- The first gear of a servo's train, carried by the motor's shaft.
- Datum: the motor's front face, on the shaft's axis.
- Shaft: 1.5 mm, with a straight knurl of 1.58 mm over its crests from 1.1 to 3.3 mm, where it ends. The motor's boss is 0.9 mm high.
- Mates with a hard-anodised aluminium wheel: 51 teeth, module 0.3, 20 degrees, profile shift -0.4, axis 9.15 mm away, teeth from 1.6 to 2.4 mm.
- Reduction wanted: 5.1:1.
- Room: a bore of 5.55 mm, closed at 4.0 mm.
- 21 mN m at stall, up to 20,500 rpm, greased.
- 20,000 needed a year.

The reduction of 5.1 gives 10 teeth, and 61 teeth of module 0.3 in all fit the 9.15 mm centres exactly. Ten teeth at 20 degrees would be undercut, so they are shifted by +0.4. That matches the wheel's -0.4 and leaves the centres as they are. The tips come to 3.84 mm, well inside the 5.55 mm bore.

Load is small: 0.021 / 0.0015 = 14 N at the teeth. Brass is enough for it, cuts cleanly at this size and runs well against the anodised wheel. The blank is turned from bar and hobbed along its whole length.

The bore is 1.5 mm and goes onto the 1.58 mm knurl. About 0.5 mm of wall stays under the tooth roots.

The wheel is only 0.8 mm wide, but the pinion is 2.2 mm long, to use the whole knurl for grip. It also covers the wheel with at least 0.5 mm to spare at each side.

CAD program (build123d, mm):

```python
"""Motor pinion. Its z = 0 is the end toward the motor, 1.1 above the motor's front face."""

import math
from collections import namedtuple
from build123d import *

CASE_W = 20.5
Stage = namedtuple("Stage", "module pinion wheel pinion_shift wheel_shift angle thinner outside")
STAGE_1 = Stage(0.3, 10, 51, 0.4, -0.4, 20, 0.06, 15.66)
PINION_THINNER = 0.02  # the pinion's teeth are thinned by this and the wheel's by 0.06, for a backlash of 0.08; the wheel's anodising takes back 0.025 of it
EDGE = 0.1
MOTOR_PINION_L = 2.2
MOTOR_SHAFT_D = 1.5


def up(z):
    return Plane.XY.offset(z)


def polar(radius, degrees):
    return (radius * math.cos(math.radians(degrees)), radius * math.sin(math.radians(degrees)))


def gear_outline(module, teeth, shift, angle, thinner, turn=0.0):
    """Involute teeth, one of them on +X before the turn. They run a little past their tips, which the blank sets."""
    pitch, alpha = module * teeth / 2, math.radians(angle)
    base, root, tip = pitch * math.cos(alpha), pitch + module * (shift - 1.25), pitch + module * (shift + 1.03)
    thick = module * (math.pi / 2 + 2 * shift * math.tan(alpha)) - thinner

    def half(r):
        roll = math.acos(min(base / r, 1))
        return math.degrees(thick / (2 * pitch) + math.tan(alpha) - alpha - math.tan(roll) + roll)

    foot = base if base > root + EDGE else root
    flank, step, edges = (foot, (foot + tip) / 2, tip), 360 / teeth, []
    for k in range(teeth):
        mid = turn + k * step
        for side in (-1, 1):
            edges.append(Edge.make_three_point_arc(*(polar(r, mid + side * half(r)) for r in flank)))
            if foot > root:
                edges.append(Edge.make_line(*(polar(r, mid + side * half(r)) for r in (root, foot))))
        edges += [Edge.make_line(polar(tip, mid - half(tip)), polar(tip, mid + half(tip))),
                  Edge.make_line(polar(root, mid + half(root)), polar(root, mid + step - half(root)))]
    return Face(Wire(edges))


def pinion_outline(stage, thinner=PINION_THINNER):
    return gear_outline(stage.module, stage.pinion, stage.pinion_shift, stage.angle, thinner)


def turned(profile):
    """A blank from its half section, given as (diameter, height)."""
    with BuildPart() as blank:
        with BuildSketch(Plane.XZ):
            Polygon(*[(d / 2, z) for d, z in profile], align=None)
        revolve(axis=Axis.Z)
    return blank.part


def bored(outside, bore, lead=EDGE):
    """The half section of a blank with that outside, listed from z = 0 up, and a through bore with a lead-in at each end."""
    length = outside[-1][1]
    return [*outside, (bore + 2 * lead, length), (bore, length - lead), (bore, lead), (bore + 2 * lead, 0)]


def gaps(outline, low, high):
    """What the hob takes away round those teeth."""
    with BuildPart() as cut:
        with BuildSketch(up(low)):
            Circle(CASE_W / 2)
            add(outline, mode=Mode.SUBTRACT)
        extrude(amount=high - low)
    return cut.part


def pinion_tip(stage):
    return stage.module * (stage.pinion + 2 + 2 * stage.pinion_shift)


def disc(diameter, length, edge=EDGE):
    return [(diameter - 2 * edge, 0), (diameter, edge), (diameter, length - edge), (diameter - 2 * edge, length)]


MOTOR_PINION_BLANK = disc(pinion_tip(STAGE_1), MOTOR_PINION_L)
stage = STAGE_1
blank = MOTOR_PINION_BLANK
bore = MOTOR_SHAFT_D

with BuildPart() as part:
    add(turned(bored(blank, bore)))
    add(gaps(pinion_outline(stage), 0, blank[-1][1]), mode=Mode.SUBTRACT)

result = part.part
```
